We need the forearm of a 16 kg robot arm: a straight link between two castings, with wires running through it.

- The castings' shoulders stand 268 mm apart on one axis.
- Each has a spigot Ø79.9, 9 mm long and 65 mm in bore. It carries 12 radial M4 threads 4.15 mm from the shoulder, the first 15° from a dowel.
- The Ø3 dowels stand 3.5 mm out of the spigots' ends on a 36.5 mm radius, in line with each other.
- A 1 mm O-ring lies at each spigot's foot.
- At each end a stretched ring, 2 mm thick and 9 mm wide, must hide the screws. It needs a 94 mm seat.
- Peak bending moment 204 Nm; stiffness and low mass matter more than strength.
- 500 a year, IP54.

The ends must be about 98 mm across to hide the screws, but the middle needn't be. I turn the whole link from thick 6061-T6 tube, flares included. Welded collars would save metal but would have to be trued afterwards.

The middle is 74 mm outside and 66 mm inside. Its section modulus is 14,600 mm³, so 204 Nm gives 14 MPa, and the 4 mm wall is there for stiffness.

Each mouth is bored to 80 mm, 9.5 mm deep, so that the shoulder seats before the spigot bottoms. A 1.4 mm chamfer at its edge squeezes the O-ring. The 12 countersunk holes lie 4.25 mm in, 0.1 mm beyond the threads, and tightening pulls the tube onto the shoulder. The heads are sunk in milled notches, whose floors are 4 mm thick. The ring lies over them on its 94 mm seat, flush with a 98 mm collar.

The ring hides the screws but doesn't seal them: the notches are 9 mm long, as long as the ring is wide, and the screw holes open inside the O-ring. Each head sits 0.1 mm off centre and bears on one side of its countersink only, so a dry one lets water creep past into the link, which misses IP54. I therefore have all 24 heads bedded in silicone sealant as they are driven in, of the neutral-cure kind that doesn't attack aluminium. What squeezes out is wiped off before the ring is rolled on, or it glues the ring down; the rest can't, as the ring spans the notches 2 mm above the heads. Whoever opens a seam has to clean the countersinks and bed the heads afresh.

The model, in build123d:

```python
"""Forearm tube."""

from functools import cache
from build123d import *

FOREARM = 402
LEAD_IN = 0.5  # chamfer on seats and spigots
BAND = 2
SEAM_CORNER = 1.4
SEAM_WALL, SEAM_DRAW = 4, 0.1  # under a seam's screw heads, and how much nearer the shoulder their threads lie than their countersinks
WEB = 6
WEB_LIP = 2
SPRING_GAP, PLATE_LIP = 1, 1.5  # behind the rear motor bearing
PILLAR = 20
BRACKET = 5
BRACKET_BOSS = 5
NOTCH_R, SINK_ROOM = 2, 1  # corners of the notches in which a seam's screw heads sit, and room for the countersink
DOWEL_HOLE = 3.5
METRIC = {2: (0.4, 3.8, 1.5, 2.4, 4.5), 3: (0.5, 5.5, 2.5, 3.4, 6), 4: (0.7, 7, 3, 4.5, 7.5), 5: (0.8, 8.5, 4, 5.5, 9), 6: (1, 10, 5, 6.6, 11), 8: (1, 13, 6, 9, 15)}
SUNK = {4: (7.5, 2.2), 5: (9.2, 2.5)}


class Seam:
    """A spigot in a recess, under a green band. The cones of its radial screws leave no play, and draw the shoulders together."""

    def __init__(self, name, d, bore, width, screw, count, dowel_d, dowel_r):
        self.name, self.r, self.bore_r, self.width = name, d / 2, bore / 2, width
        self.screw, self.count, self.dowel_d, self.dowel_r = screw, count, dowel_d, dowel_r
        self.length, self.depth = width - 1, width - 0.5
        self.screw_at = (self.depth - SINK_ROOM) / 2
        self.thread_at, self.seat_r, self.head = self.screw_at - SEAM_DRAW, self.r + SEAM_WALL, SUNK[screw[0]][0]
        self.notch_w, self.notch_h = self.head + 2 * NOTCH_R + 0.5, self.screw_at + self.head / 2 + SINK_ROOM


SMALL_SEAM = Seam("Small", 80, 65, 10, (4, 12), 12, 3, 36.5)


class WristRear:
    """The back end of the three wrist joints."""

    name = "Wrist"
    tube_d, tube_bore, tube_bearing = 16, 12, ("6702", 15, 21, 4)
    shaft_bore, hub_d, hub_flats, ring_seat = 18, 24, 22, 21
    bearing, boss_d, plate = ("6805", 25, 37, 7), 42, 5.5
    inner_seal = (35, 42, 4)
    motor_ring_d, output_ring_d = 32, 26
    pillar_r, bracket_r = 36, 25
    board_r, board_flat, board_hole, bush_bore = 41, 34, 14, 11
    power_d, motor_d = 2.4, 2
    bore_row, neck_row, side_row, lane = -19, 19, 23, 39
    bus_in, bus_out = "neck bus", "bore bus"
    pad = (36, 9, 26.5)


class Joint:
    """Heights along a joint's axis, from the housing's front edge toward its cap."""

    coil_recess = mark_rise = mark_lean = 0

    def __init_subclass__(cls):
        cls.cam_end = cls.gear_at + cls.spline_h
        cls.web_at = cls.gear_at + cls.gear_h
        cls.motor_at = cls.web_at + WEB
        cls.collar_at = cls.motor_at - WEB_LIP
        cls.front_bearing_at = cls.collar_at - cls.front_bearing[3]
        cls.stack_at = cls.motor_at - cls.coil_recess + 1 + cls.winding
        cls.ledge = cls.stack_at + cls.stack + cls.winding + 1
        cls.brake_at = cls.ledge + cls.rear.plate
        cls.rear_bearing_at = cls.brake_at - PLATE_LIP - SPRING_GAP - cls.rear.bearing[3]
        cls.bracket_at = cls.brake_at + PILLAR
        cls.tube_bearing_at = cls.bracket_at + BRACKET - cls.rear.tube_bearing[3]
        cls.board_at = cls.bracket_at + BRACKET + BRACKET_BOSS
        cls.nose_screw_r = (cls.front_bearing[1] + cls.rear.shaft_bore) / 4
        cls.dish_r = cls.nose_screw_r + METRIC[cls.cam_screw[0]][1] / 2 + 0.25


class Small(Joint):
    name, seam, rear, slant = "Small", SMALL_SEAM, WristRear, 20
    r, edge, neck_r, branch, neck, rim = 51, 1.5, 49.5, 52, 58, 96
    lip_r, lip, band_r, mark_at = 0, 0, 49, 0
    cap_h, cap_tilt, cap_taper, cap_crown, cap_edge, cap_lip = 29, 0, 7, 3.5, 11, 52.5
    # Strain-wave gear, size 20
    ratio, gear_d, spline_d, flex_d, gear_at, gear_h, spline_h, brim = 101, 90, 70, 51, 6, 29, 8.5, 3
    gear_screw, gear_screw_r, gear_screws, gear_boss = (3, 25), 42, 12, 12
    flange_screw, flange_screw_r, flange_screws = (3, 20), 31, 16
    cam_screw, front_bearing, seal, relief_d = (3, 10), ("6806", 30, 42, 7), (86, 94, 5), 92
    motor_d, shrink, rotor_d, stack, winding, brake_d = 70, 0.07, 41, 14, 5, 64
    plate_r, plate_screw, plate_screw_r = 43, (3, 10), 39
    speed, rated, peak, motor_torque, motor_amps, brake_torque = 225, 64, 107, 0.95, 8.5, 1


class Elbow:
    """The hollow link between the elbow's output and the forearm."""

    name, seam, slant = "Elbow", SMALL_SEAM, 15
    r, edge, neck_r, branch, neck, rim = 65, 1, 51, 78, 76, 128
    lip_r, lip, mark_at = 0, 0, 69
    mark_rise, mark_lean = 4, 50
    cap_h, cap_tilt, cap_taper, cap_crown, cap_edge, cap_lip = 8, 15, 3, 0.5, 3.5, 66.5


FOREARM_TUBE = dict(d=74, bore=66, length=FOREARM - Elbow.neck - Small.neck, ends=((SMALL_SEAM, 49, 9, 6, 12), (SMALL_SEAM, 49, 9, 6, 12)))
TUBE_COLLAR = 2
UNDER = (Align.CENTER, Align.CENTER, Align.MAX)
FLIP = Rot(180, 0, 0)


def circle_of(r, count, start=0, z=0):
    """Places on a bolt circle."""
    return [Rot(0, 0, start + 360 * k / count) * Pos(r, 0, z) for k in range(count)]


def section(*corners):
    """Half of a round piece's section. A corner is (r, z), (r, z, chamfer) or (r, z, 0, fillet)."""
    with BuildSketch() as half:
        Polygon(*[c[:2] for c in corners], align=None)
        for r, z, *edge in corners:
            corner = half.vertices().sort_by_distance((r, z, 0))[0]
            if len(edge) == 1:
                chamfer(corner, edge[0])
            elif edge:
                fillet(corner, edge[1])
    return Plane.XZ * half.face()


@cache
def sunk_hole(d, head, depth):
    return Solid.revolve(section((0, 0), (head / 2, 0), (d / 2, (d - head) / 2), (d / 2, -depth), (0, -depth)), 360, Axis.Z)


def drill(places, d, depth):
    with Locations(*places):
        Cylinder(d / 2, depth, align=UNDER, mode=Mode.SUBTRACT)


def radial(seam, r, z=None):
    """Places round a seam, each with its z pointing outward."""
    return [at * Rot(0, 90, 0) for at in circle_of(r, seam.count, 180 / seam.count, seam.screw_at if z is None else z)]


def recess_holes(seam, at, outside):
    """Notches, countersunk holes and dowel hole of a seam's female half, whose mouth lies at that place."""
    with BuildSketch(mode=Mode.PRIVATE) as notches:
        with PolarLocations(outside, seam.count, 180 / seam.count):
            RectangleRounded(2 * (outside - seam.seat_r), seam.notch_w, NOTCH_R)
    extrude(at * notches.sketch, seam.notch_h, dir=at.z_axis.direction, mode=Mode.SUBTRACT)
    # These holes open inside the O-ring: each screw's head is bedded in sealant
    with Locations(*[at * p for p in radial(seam, seam.seat_r)]):
        add(sunk_hole(METRIC[seam.screw[0]][3], seam.head, SEAM_WALL + 1), mode=Mode.SUBTRACT)
    drill([at * Pos(seam.dowel_r, 0, seam.depth) * FLIP], seam.dowel_d + 0.02, DOWEL_HOLE)


def tube_section(tube):
    r, bore, halves = tube["d"] / 2, tube["bore"] / 2, []
    for (seam, band_r, band, flare, radius), at in zip(tube["ends"], (lambda z: z, lambda z: tube["length"] - z)):
        halves.append([(bore, at(seam.depth), LEAD_IN), (seam.r, at(seam.depth)), (seam.r, at(0), SEAM_CORNER), (band_r - BAND, at(0), 0.3), (band_r - BAND, at(band)),
                       (band_r, at(band)), (band_r, at(band + TUBE_COLLAR), 0, 2), (r, at(band + TUBE_COLLAR + flare), 0, radius)])
    return section(*halves[0], *reversed(halves[1]))


def tube_mouths(tube):
    return Pos(0, 0, 0), Pos(0, 0, tube["length"]) * FLIP


def link_tube(tube):
    with BuildPart() as part:
        revolve(tube_section(tube), Axis.Z)
        for (seam, band_r, *_), mouth in zip(tube["ends"], tube_mouths(tube)):
            recess_holes(seam, mouth, band_r - BAND)
    return part.part


@cache
def make_forearm_tube():
    return link_tube(FOREARM_TUBE)


result = make_forearm_tube()
```
